Where a 6 mm vertical steel shaft passes from the pressure chamber of a submerged pump up into its return chamber, this part guides the shaft at 3,200 rpm and closes the 20 mm hole in the 3 mm plastic floor between them. With the floor's underside as zero, an impeller's disc turns below at -1.5 mm, and the 11 mm hub of a second impeller on the same shaft ends above at 7.5 mm; should the rotor slip down, the part must stop it within less than 0.5 mm, before the lower vanes touch their casing. The pressure below is up to 0.51 bar higher than above, the liquid is water or water-glycol at -10 to 70 °C and the only lubricant, and 2,000 pieces are needed a year.

This is a bearing, a plug and a stop in one. PEEK runs on steel with only water between them and keeps its size in warm glycol; the round shape is turned and bored in one chucking, so bore and seat are concentric.

The bore is 6.1 mm and 8.3 mm long. Its gap of π x 6.05 x 0.05 = 0.95 mm² would pass at most 0.6 l/min at the 10 m/s that 0.51 bar can give, and friction lowers that.

A 24 mm flange, 1 mm thick, lies under the floor and clears the disc by 0.5 mm. The pressure presses it home with 0.051 x π/4 x (20² - 6²) = 15 N. The seat is 20.06 mm, a light press fit. Since plastic relaxes, a groove of 19 mm just above the floor takes a circlip that holds the bush even if the fit loosens.

The 11 mm nose ends 0.2 mm under the upper hub, so a slipping rotor lands there first.

The part in FreeCAD (millimetres):

```python
"""Pump bush."""

import FreeCAD as App
import Part
from FreeCAD import Vector

THICK = 1.52
WALL = 3
PUMP_Z = 62
CASING_H = 13
EYE_D = 20
VANE_GAP = 0.5
HUB_D = 11
HUB_H = 7.5
PLATE_Z = PUMP_Z + 2 * CASING_H
IMPELLER_Z = (PUMP_Z + WALL + VANE_GAP, PLATE_Z + THICK + VANE_GAP)
SHAFT_D = 6


def turned(outline):
    """A round piece from its half section, (radius, z)."""
    points = [Vector(r, 0, z) for r, z in outline]
    face = Part.Face(Part.makePolygon(points + points[:1]))
    return face.revolve(Vector(0, 0, 0), Vector(0, 0, 1), 360)


def ring(d, bore, start, end):
    base = Vector(0, 0, start)
    outer = Part.makeCylinder(d / 2, end - start, base)
    return outer.cut(Part.makeCylinder(bore / 2, end - start, base))


CLIP_GROOVE = (19, WALL + 0.1, 1.3)  # DIN 471 20: diameter, lower wall, width
BUSH_NOSE = IMPELLER_Z[1] - HUB_H - 0.2 - PUMP_Z - CASING_H  # the rotor is set 0.2 off this stop
BUSH_OUTLINE = [
    (HUB_D / 2, BUSH_NOSE),
    (HUB_D / 2, 6),
    (EYE_D / 2 - 0.4, 6),
    (EYE_D / 2 - 0.1, 5.7),
    (EYE_D / 2 - 0.1, WALL),
    (EYE_D / 2 + 0.03, WALL - 0.5),
    (EYE_D / 2 + 0.03, 0),
    (12, 0),
    (12, -1),
]


def bored(outline, bore):
    return turned([(bore / 2, outline[0][1]), *outline, (bore / 2, outline[-1][1])])


d, z, width = CLIP_GROOVE
bush = bored(BUSH_OUTLINE, SHAFT_D + 0.1)
bush = bush.cut(ring(EYE_D, d, z, z + width))

result = bush
Part.show(result)
```
